We need the outer skin of a robot forearm that swings a bat. At its front end it sees about 7.5 g, up to 85 times a minute, so weight counts.

Datum: the wrist axis where it crosses the swing axis; distances forward and up, mm.
- The post is 54 wide, 151 to 170 forward, and rises from below to 27 above the axis. It has an M4 thread in each side, 160.5 forward and 36 below.
- The wrist motor, 32 across, lies behind the post on the axis.
- The wrist nose is 54 across, 336 to 348 forward.
- The elbow housing reaches up to 70 from the swing axis toward the shell as the forearm swings. From 52 above the wrist axis its crown reaches 96, over the shell's rear end.
- Cheeks beside the rear half stand 114 apart.
- Two 2 mm trim panels are bonded on: on top from 96 to 343 forward, below from 205 to 326.
- The shell goes on from the front, over the finished wrist. 200 a year.

The wrist is complete before the shell goes on, so the shell is a closed sleeve that slides back over it. Its front wall has a 54.6 mm hole for the nose. From the rear, a slot 56 mm wide runs through the end and the underside, and takes the post and the motor behind it.

It runs from 80 to 341 mm forward and is about 111 mm wide, which leaves some 2 mm to each cheek. The sides bulge slightly and narrow toward the top.

For weight the wall is 2.5 mm, with three windows where the trim panels hide them. They remove about 12,000 mm², or 34 g. Two hollow bosses reach in to the post's sides; the M4 screws clamp 5 mm of resin there.

The varying section with inward bosses can't leave a simple mould, so it is printed in resin and painted.

The part in CadQuery (millimetres):

```python
"""Forearm shell."""

import math
import cadquery as cq

WALL = 2.5
FOREARM_ROWS = [(-341, 38, -54, 45, 20), (-318, 45, -59, 47, 22), (-270, 51, -62, 48, 24), (-200, 55, -64, 48, 25), (-140, 55, -64, 48, 25), (-80, 51, -64, 46, 25)]  # y, half width, bottom, top, corner
FOREARM_WINDOWS = [(26, -300, -215, 1), (26, -200, -120, 1), (24, -305, -235, -1)]  # half width, y from and to, top or bottom; they lighten the shell under its panels
NOSE_D, NOSE_Y = 54, -348
POST_Y = -151
POST_T = 19.05
POST_HALF = 27
POST_TOP = 27


def outline(corners, y):
    """A closed wire square to the y axis, through corners (x, z, radius)."""
    spots = [cq.Vector(u, v) for u, v, _ in corners]
    path = cq.Workplane("XZ", origin=(0, y, 0))
    for k, (_, _, radius) in enumerate(corners):
        here = spots[k]
        back = (spots[k - 1] - here).normalized()
        on = (spots[(k + 1) % len(spots)] - here).normalized()
        half = back.getAngle(on) / 2
        leg = radius / math.tan(half)
        start = here + back * leg
        middle = here + (back + on).normalized() * (radius / math.sin(half) - radius)
        path = path.lineTo(start.x, start.y) if k else path.moveTo(start.x, start.y)
        path = path.threePointArc(middle, here + on * leg)
    return path.close().val()


def inset(corners, by):
    """The figure with each side moved in, side by side."""
    ways = [cq.Vector(b[0] - a[0], b[1] - a[1]).normalized() for a, b in zip(corners, corners[1:] + corners[:1])]
    moved = []
    for k, (u, v, r) in enumerate(corners):
        a, b = ways[k - 1], ways[k]
        shift = (b * by[k - 1] - a * by[k]) * (1 / a.cross(b).z)
        moved.append((u + shift.x, v + shift.y, max(r - (by[k - 1] + by[k]) / 2, 0.5)))
    return moved


def row_at(rows, t):
    """The sizes at t, on curves that pass through the rows and never overshoot them."""
    rates = [[(q - p) / (b[0] - a[0]) for p, q in zip(a, b)] for a, b in zip(rows, rows[1:])]
    slopes = [rates[0], *([2 * p * q / (p + q) if p * q > 0 else 0 for p, q in zip(a, b)] for a, b in zip(rates, rates[1:])), rates[-1]]
    k = min(max(sum(row[0] <= t for row in rows) - 1, 0), len(rows) - 2)
    step = rows[k + 1][0] - rows[k][0]
    s = (t - rows[k][0]) / step
    return [(1 + 2 * s) * (1 - s) ** 2 * a + s * (1 - s) ** 2 * step * p + s * s * (3 - 2 * s) * b + s * s * (s - 1) * step * q for a, b, p, q in zip(rows[k], rows[k + 1], slopes[k], slopes[k + 1])][1:]


def limb_section(half, bottom, top, corner):
    """A rounded box with crowned sides, narrower at the top."""
    right = [(half - 5, bottom, corner), (half + 1, (bottom + top) / 2, 90), (half - 7, top, 0.55 * corner)]
    return right + [(-u, v, r) for u, v, r in right[::-1]]


def section_at(t, wall=0):
    """The corners of a skin at t, a wall further in; the wall is measured square to the leaning surface."""
    here, ahead = limb_section(*row_at(FOREARM_ROWS, t)), limb_section(*row_at(FOREARM_ROWS, t + 1))
    sides = [cq.Vector(b[0] - a[0], b[1] - a[1]).normalized() for a, b in zip(here, here[1:] + here[:1])]
    moves = [cq.Vector(b[0] - a[0], b[1] - a[1]) for a, b in zip(here, ahead)]
    leans = [side.cross((a + b) * 0.5).z for side, a, b in zip(sides, moves, moves[1:] + moves[:1])]
    return inset(here, [wall * math.hypot(1, lean) for lean in leans])


def forearm_skin(wall=0, count=9):
    """A smooth solid through the rows, or the room a wall inside it."""
    first, last = FOREARM_ROWS[0][0] + wall, FOREARM_ROWS[-1][0] - wall
    steps = [first + (last - first) * k / (count - 1) for k in range(count)]
    solid = cq.Solid.makeLoft([outline(section_at(y, wall), y) for y in steps])
    return (
        cq.Workplane(obj=solid)
        .faces("<Y").edges().fillet(9 - wall)
        .faces(">Y").edges().fillet(6 - wall)
    )


POST_FRONT = POST_Y - POST_T
POST_MIDDLE = POST_Y - POST_T / 2
FOREARM_SCREW_Z = -36
BOSS_D, BOSS_LENGTH = 13, 32
SCREW_CLEARANCE, SCREW_COUNTERBORE = 4.5, 8
GRIP = 5


def side_rod(d, side, start, length):
    """A rod on the screw axis, outwards from x = start on one side."""
    return (
        cq.Workplane("YZ", origin=(side * start, POST_MIDDLE, FOREARM_SCREW_Z))
        .circle(d / 2)
        .extrude(side * length)
    )


def make_forearm_shell():
    """Slides on from the front, over the wrist and the post."""
    shell = forearm_skin().cut(forearm_skin(WALL))

    post_room = (
        cq.Workplane("XY", origin=(0, POST_FRONT - 2, -80))
        .box(2 * (POST_HALF + 1), 2 - POST_FRONT, POST_TOP + 2 + 80, centered=(True, False, False))
    )
    nose = cq.Workplane("XZ", origin=(0, NOSE_Y, 0)).circle((NOSE_D + 0.6) / 2).extrude(-20)
    shell = shell.cut(post_room).cut(nose)

    for half, front, back, side in FOREARM_WINDOWS:
        window = (
            cq.Workplane("XY", origin=(0, (front + back) / 2, 0))
            .rect(2 * half, back - front)
            .extrude(side * 80)
            .edges("|Z").fillet(10)
        )
        shell = shell.cut(window)

    # Hollow pillars that bear on the frame; the screws go down them
    boss_limit = forearm_skin(WALL / 2)
    for side in (-1, 1):
        shell = shell.union(side_rod(BOSS_D, side, POST_HALF, BOSS_LENGTH).intersect(boss_limit))
    for side in (-1, 1):
        shell = shell.cut(side_rod(SCREW_CLEARANCE, side, POST_HALF, BOSS_LENGTH))
        shell = shell.cut(side_rod(SCREW_COUNTERBORE, side, POST_HALF + GRIP, BOSS_LENGTH - GRIP))
    return shell


result = make_forearm_shell()
```
